- Rear half of a twin mains outlet; carries its contacts. Datum: centre screw's axis at the panel's inner face; z outward; mm.
- Front half, polycarbonate: flange underside at z = -1.8, with a lip 72.3 x 32.9 inside; joined for good.
- Live strips: bars 4.6 wide at y = ±8.65, tails down at (-26.25, -8.65) and (32.65, 8.65). Their springs, 7 wide at x = -16.25 and 22.65, come within 3.35 of the x axis and reach out to y = ±13.95.
- Ground strap on the axis, x = -31.35 to 17.25: 2 thick, 8.5 wide, 3.2 between the springs (x = -24.9 to -4.3). Tail down at x = 16.25; 5.5 collar below at x = 0; 3.5 rivet heads at x = -28.15 and 10.75.
- Ground pins reach z = -16.8, above strap, clip and rivet head: 4.0 stacked.
- Bus wires start at z = -25.3.
- Live to ground: 2 through air. Plug friction pushes inward, up to 67 N.

The pin sets the depth: -16.8 less 4.0 puts the floor at -20.8 or lower. I take -21.1, which leaves 0.3 mm. With a 1.8 mm floor the tub ends at -22.9, clear of the bus wires.

It is moulded in flame-retardant polycarbonate, 72 x 32.6 mm, with 1.8 mm walls and 1 degree of draft. The front half is the same plastic, so the two can be welded ultrasonically. A flat rim would touch the flange over its whole 1.8 mm width and give the weld nowhere to start. So the rim lies 0.1 mm below the flange, at z = -1.9, and carries a ridge along its middle, 0.9 mm wide at the foot and 0.4 mm high with 45 degree sides, which leaves a crest only 0.1 mm wide. The front half first rests on that crest, 0.3 mm high, and sinks as it melts. The ridge's section is 0.20 mm², enough to fill the gap of 0.1 x 1.8 = 0.18 mm².

Between the springs, live metal stands only about 1.85 mm from the ground strap. A barrier 1.3 mm thick and 3 mm high follows the strap's outline there, so the path through air has to climb over it: about 2.6 mm. The same barrier holds the strap sideways. A fence along the outside of each live strip makes a track for it, with 0.15 mm play.

Openings in the floor let out the three tails, the thread collar and the rivet heads, so the strap lies flat. They are plain through-holes that need no slides in the mould.

The part in CadQuery (millimetres):

```python
"""Outlet base."""

import cadquery as cq

PAIR = 38.9
BLADE_X, BLADE_Y, PIN_OFF = 3.2, 6.35, 11.9
PIN_X = BLADE_X - PIN_OFF
SLOTS = {1: 8.6, -1: 7}
OUTLETS = (-PAIR / 2, PAIR / 2)
BODY_L = 72
BODY_W = 32.6
BODY_R = 4
WALL = 1.8
MELT, DIRECTOR = 0.1, 0.4  # the gap that the weld fills, and the height of the ridge that melts into it
RIM_Z = -WALL - MELT
FLOOR_Z = -21.1  # leaves 0.3 between the rivet heads and a ground pin's tip at -16.8
FIT = 0.15
BARRIER = 1.3
FENCE = 1.5
BARRIER_H = 3
SCREW_D = 3.5
STRIP_T = 1
LEAF_ROOTS = (0, 4.6)
LEAF_W = 7
CLIP_X = [x + PIN_X for x in OUTLETS]
BAR_W, BAR_Y, BAR_STUB = sum(LEAF_ROOTS), (LEAF_ROOTS[1] - LEAF_ROOTS[0]) / 2, 3
BAR_END = OUTLETS[1] + LEAF_W / 2 + BAR_STUB
STRAP_T = 2
STRAP_R = 1
STRAP_W, NECK_W, STRAP_NECK = 8.5, 3.2, (-24.9, -4.3)
STRAP_START, STRAP_END = CLIP_X[0] - 3.2, CLIP_X[1] + 3.5
RIVET_HEAD = 3.5
BUS_Y = BLADE_Y + BAR_Y
TAIL_R = 3
STRIP_TAIL = BAR_END + TAIL_R + STRIP_T / 2
TAIL_X = {"L": BLADE_X - STRIP_TAIL, "G": STRAP_END + STRAP_R + STRAP_T / 2, "N": BLADE_X + STRIP_TAIL}


def channel_outline(play):
    """Room for the ground strap: narrow between the leaves, wide at clips and screw."""
    end, ease = STRAP_END + STRAP_R + STRAP_T, STRAP_T / 2
    x0, x1 = STRAP_NECK[0] + ease, STRAP_NECK[1] - ease
    wide, neck = STRAP_W / 2, NECK_W / 2
    return (
        cq.Workplane("XY", origin=(0, 0, FLOOR_Z))
        .polyline([
            (STRAP_START, -wide), (x0, -wide), (x0, -neck), (x1, -neck), (x1, -wide), (end, -wide),
            (end, wide), (x1, wide), (x1, neck), (x0, neck), (x0, wide), (STRAP_START, wide),
        ])
        .close()
        .offset2D(play)
    )


def tub(length, width, radius, depth, edge):
    """A drafted block with rounded corners, hanging from the rim, its bottom edge filleted."""
    rim = cq.Plane(origin=(0, 0, RIM_Z), xDir=(1, 0, 0), normal=(0, 0, -1))
    return (
        cq.Workplane(rim)
        .placeSketch(cq.Sketch().rect(length, width).vertices().fillet(radius))
        .extrude(depth, taper=1)
        .faces("<Z")
        .edges()
        .fillet(edge)
    )


def on_rim(inset, taper):
    """A block as high as the weld's ridge, standing on the rim's plane, inset from the tub's outside."""
    return (
        cq.Workplane("XY", origin=(0, 0, RIM_Z))
        .placeSketch(cq.Sketch().rect(BODY_L - 2 * inset, BODY_W - 2 * inset).vertices().fillet(BODY_R - inset))
        .extrude(DIRECTOR, taper=taper)
    )


base = tub(BODY_L, BODY_W, BODY_R, RIM_Z - FLOOR_Z + WALL, 2).cut(
    tub(BODY_L - 2 * WALL, BODY_W - 2 * WALL, BODY_R - WALL, RIM_Z - FLOOR_Z, 0.5)
)

# the ridge along the middle of the rim, where the weld starts
ridge = on_rim(WALL / 4, 45).cut(on_rim(0.75 * WALL, -45))

# a barrier round the strap; each strip lies between it and a fence
barrier = (
    channel_outline(FIT + BARRIER)
    .extrude(BARRIER_H)
    .union(
        cq.Workplane("XY", origin=(0, 0, FLOOR_Z))
        .pushPoints([((STRAP_NECK[1] + STRAP_END) / 2, 0)])
        .rect(STRAP_END - STRAP_NECK[1], 2 * (BUS_Y - BAR_W / 2 - FIT))
        .extrude(BARRIER_H)
    )
    .cut(channel_outline(FIT).extrude(BARRIER_H))
)
fence_y = BUS_Y + BAR_W / 2 + FIT + FENCE / 2
fences = (
    cq.Workplane("XY", origin=(0, 0, FLOOR_Z))
    .pushPoints([(BLADE_X, -fence_y), (BLADE_X, fence_y)])
    .slot2D(PAIR - LEAF_W - 2 * FIT, FENCE)
    .extrude(BARRIER_H)
)

# ways out for tails, collar and rivet heads
ways_out = (
    cq.Workplane("XY", origin=(0, 0, FLOOR_Z))
    .pushPoints([(BLADE_X + side * (STRIP_TAIL - TAIL_R / 2 + FIT), side * BUS_Y) for side in SLOTS])
    .rect(TAIL_R + STRIP_T, BAR_W + 2 * FIT)
    .pushPoints([(TAIL_X["G"] - 2 * FIT, 0)])
    .rect(STRAP_T + 6 * FIT, STRAP_W + 2 * FIT)
    .pushPoints([(0, 0)])
    .circle((SCREW_D + STRAP_T) / 2 + 2 * FIT)
    .pushPoints([(x, 0) for x in CLIP_X])
    .circle(RIVET_HEAD / 2 + 2 * FIT)
    .extrude(-WALL)
)

result = base.union(ridge).union(barrier).union(fences).cut(ways_out)
```
